- Joins a robot's swinging leg to its hip shaft, between two walls 23.2 mm apart. Datum: shaft axis, midway between the walls.
- Shaft: 6 mm, with 2 mm cross holes 7.5 mm each side of the middle.
- Leg: a 12 mm tube pointing down, its end 19.5 mm below the axis. It must come off with one tool.
- Code wheel on the shaft: 30 mm across and 7.4 mm long. Its hub has M2 threads 7 mm below the axis, 5 mm each side, and a 2 mm pin hole 8.5 mm below.
- Stop: a fixed 10 mm sleeve, 13.8 mm above the axis, from 5.1 mm behind the middle to the rear wall. The leg must stop at 35 degrees each way. The sleeve's retaining head, 6 mm across, ends at 5.1 mm.
- A circuit board at the front wall, 1 mm thick, slides out sideways, 8 mm above the axis. Its lower edge is cut away to a radius of 10.3 mm round the axis.
- Loads: 1.2 N m; 15 N along the shaft, 221 mm down.
- 2 a year.

Two bores at right angles must meet truly, so the block is milled from 6061-T6. At 22 mm thick it clears each wall by 0.6 mm.

An 8 mm slot, 16 mm deep below the axis, takes the code wheel and leaves two 7 mm ears. A 2 mm spring pin through each ear carries the torque: 1200 / (2 × 6) = 100 N on each shear face.

The top lies 6.3 mm above the axis. At 35 degrees it touches the sleeve, since (6.3 + 5) / cos 35° = 13.8 mm. Contact falls 7.9 mm from the middle, where the ears are already rounded. So the rear ear has horns, 25 mm across, that carry the flat outward. They start 5.2 mm behind the middle, just past the sleeve's head. The low top also lets the board slide out. As the leg swings, the front ear's rounded corners reach 9.6 mm from the axis, and so pass inside the board's 10.3 mm arc.

The tube sits 13 mm deep. Two slits free the rear half of the socket, and one M2.5 screw pinches it. Spare 2.5 mm holes take springs and markers.

The model, in FreeCAD:

```python
"""Leg block."""

import math
import FreeCAD as App
import Part
from FreeCAD import Vector

CLEAR = {2: 2.2, 2.5: 2.7, 3: 3.4, 4: 4.5, 5: 5.5, 6: 6.6, 8: 9}
LEAD_IN, EDGE = 0.3, 0.5
POINT = 140                                # carbide drills
TUBE_D = 12
SHAFT_D = 6
CROSS_PIN = (2, 16)
HORN_SPAN, HORN_TOP, HORN_LOW, HORN_BLEND, HORN_SETBACK = 25, 6.3, 3, 1.6, 1.2   # they pass behind the stop sleeve's head
CODE_SCREWS, M2_CBORE, CODE_CBORE_H = ((-5, -7), (5, -7)), 4.3, 2.5
CODE_PIN = (2, 10)
CODE_PIN_Z = -8.5
BLOCK_W, BLOCK_T, BLOCK_LOW, BLOCK_SLOT, BLOCK_SLOT_LOW, BLOCK_SOCKET = 19, 22, -32.5, 8, -16, 13
BLOCK_TOP, BLOCK_R = HORN_TOP, 5.5         # low enough for the encoder board to slide out over it
BLOCK_OUTLINE = [(-BLOCK_W / 2, BLOCK_TOP, BLOCK_R), (-BLOCK_W / 2, BLOCK_LOW), (BLOCK_W / 2, BLOCK_LOW), (BLOCK_W / 2, BLOCK_TOP, BLOCK_R)]
_horn = [(BLOCK_W / 2, BLOCK_LOW), (BLOCK_W / 2, HORN_LOW, HORN_BLEND), (HORN_SPAN / 2, HORN_LOW, EDGE), (HORN_SPAN / 2, HORN_TOP, EDGE)]
HORN_OUTLINE, HORN_Y = [(-x, *rest) for x, *rest in _horn[::-1]] + _horn, BLOCK_SLOT / 2 + HORN_SETBACK
BLOCK_ROWS, BLOCK_FACE_X, BLOCK_SIDE_Y, SPARE_D, SPARE_FACE, SPARE_SIDE = (-19, -29.5), 6, 8.5, 2.5, 5, 3.5
BLOCK_CROSS_Z, BLOCK_CROSS, BLOCK_CROSS_END, BLOCK_SLIT = -24.3, 1, 1, 2
EAR_Y = (BLOCK_T + BLOCK_SLOT) / 4
X, Y, Z = Vector(1, 0, 0), Vector(0, 1, 0), Vector(0, 0, 1)


def block(x, y, z):
    """A box between two values on each axis."""
    return Part.makeBox(x[1] - x[0], y[1] - y[0], z[1] - z[0], Vector(x[0], y[0], z[0]))


def both(width):
    return -width / 2, width / 2


def hole(at, along, d, depth):
    return [Part.makeCylinder(d / 2, depth, Vector(at), along)]


def sink(at, along, d, angle=90):
    """A countersink, a lead-in or a drill's point, d across at its mouth."""
    return [Part.makeCone(d / 2, 0, d / 2 / math.tan(math.radians(angle / 2)), Vector(at), along)]


def drilled(at, along, d, depth):
    return hole(at, along, d, depth) + sink(Vector(at) + along * depth, along, d, POINT)


def seat(at, along, d, length):
    """A reamed through bore with a lead-in at both ends."""
    return (hole(at, along, d, length)
            + sink(at, along, d + 2 * LEAD_IN)
            + sink(Vector(at) + along * length, -along, d + 2 * LEAD_IN))


def outline(y, corners):
    """A face across Y through corners (x, z) or (x, z, radius)."""
    ends = []
    for before, corner, after in zip(corners[-1:] + corners[:-1], corners, corners[1:] + corners[:1]):
        p, a, b = (Vector(c[0], y, c[1]) for c in (corner, before, after))
        a, b = (a - p).normalize(), (b - p).normalize()
        radius = corner[2] if len(corner) > 2 else 0
        half = a.getAngle(b) / 2
        cut = radius / math.tan(half)
        middle = p + (a + b).normalize() * (radius / math.sin(half) - radius)
        ends.append((p + a * cut, middle, p + b * cut))
    edges = []
    for (start, middle, end), (following, _, _) in zip(ends, ends[1:] + ends[:1]):
        if (end - start).Length > 1e-6:
            edges.append(Part.Arc(start, middle, end).toShape())
        if (following - end).Length > 1e-6:
            edges.append(Part.LineSegment(end, following).toShape())
    return Part.Face(Part.Wire(edges))


leg = outline(-BLOCK_T / 2, BLOCK_OUTLINE).extrude(Y * BLOCK_T)
horns = outline(HORN_Y, HORN_OUTLINE).extrude(Y * (BLOCK_T / 2 - HORN_Y))   # the horns stand on the rear ear only
leg = leg.fuse(horns).removeSplitter()

cuts = [block(both(BLOCK_W), both(BLOCK_SLOT), (BLOCK_SLOT_LOW, BLOCK_TOP))]
cuts += seat((0, -BLOCK_T / 2, 0), Y, SHAFT_D, BLOCK_T)
cuts += drilled((0, 0, BLOCK_LOW), Z, TUBE_D - 0.3, BLOCK_SOCKET + EDGE)
cuts += hole((0, 0, BLOCK_LOW), Z, TUBE_D, BLOCK_SOCKET)
cuts += sink((0, 0, BLOCK_LOW), Z, TUBE_D + 2 * LEAD_IN)
for y in (-EAR_Y, EAR_Y):
    cuts += hole((-BLOCK_W / 2, y, 0), X, CROSS_PIN[0], BLOCK_W)
for x, z in CODE_SCREWS:
    cuts += hole((x, -BLOCK_T / 2, z), Y, CLEAR[2], BLOCK_T / 2)
    cuts += hole((x, -BLOCK_T / 2, z), Y, M2_CBORE, CODE_CBORE_H)
cuts += hole((0, -BLOCK_T / 2, CODE_PIN_Z), Y, CODE_PIN[0], BLOCK_T / 2)
for side in (-1, 1):   # spare holes for springs and markers
    for z in BLOCK_ROWS:
        cuts += drilled((side * BLOCK_FACE_X, -BLOCK_T / 2, z), Y, SPARE_D, SPARE_FACE)
        cuts += drilled((side * BLOCK_W / 2, -BLOCK_SIDE_Y, z), X * -side, SPARE_D, SPARE_SIDE + EDGE)
    cuts += drilled((side * BLOCK_W / 2, BLOCK_SIDE_Y, BLOCK_ROWS[0]), X * -side, SPARE_D, SPARE_SIDE + EDGE)
cuts += hole((0, BLOCK_SIDE_Y, BLOCK_ROWS[1]), X, CLEAR[2.5], BLOCK_W / 2)
cuts += hole((0, BLOCK_SIDE_Y, BLOCK_ROWS[1]), -X, 2.5, BLOCK_W / 2)
cuts.append(block(both(BLOCK_W), (BLOCK_CROSS_END, BLOCK_T / 2), (BLOCK_CROSS_Z - BLOCK_CROSS / 2, BLOCK_CROSS_Z + BLOCK_CROSS / 2)))
cuts.append(outline(0, [(-BLOCK_SLIT / 2, BLOCK_LOW), (BLOCK_SLIT / 2, BLOCK_LOW), (BLOCK_SLIT / 2, BLOCK_CROSS_Z + BLOCK_SLIT / 2, BLOCK_SLIT / 2),
                        (-BLOCK_SLIT / 2, BLOCK_CROSS_Z + BLOCK_SLIT / 2, BLOCK_SLIT / 2)]).extrude(Y * (BLOCK_T / 2)))
for tool in cuts:
    leg = leg.cut(tool)

result = leg.removeSplitter()
Part.show(result)
```
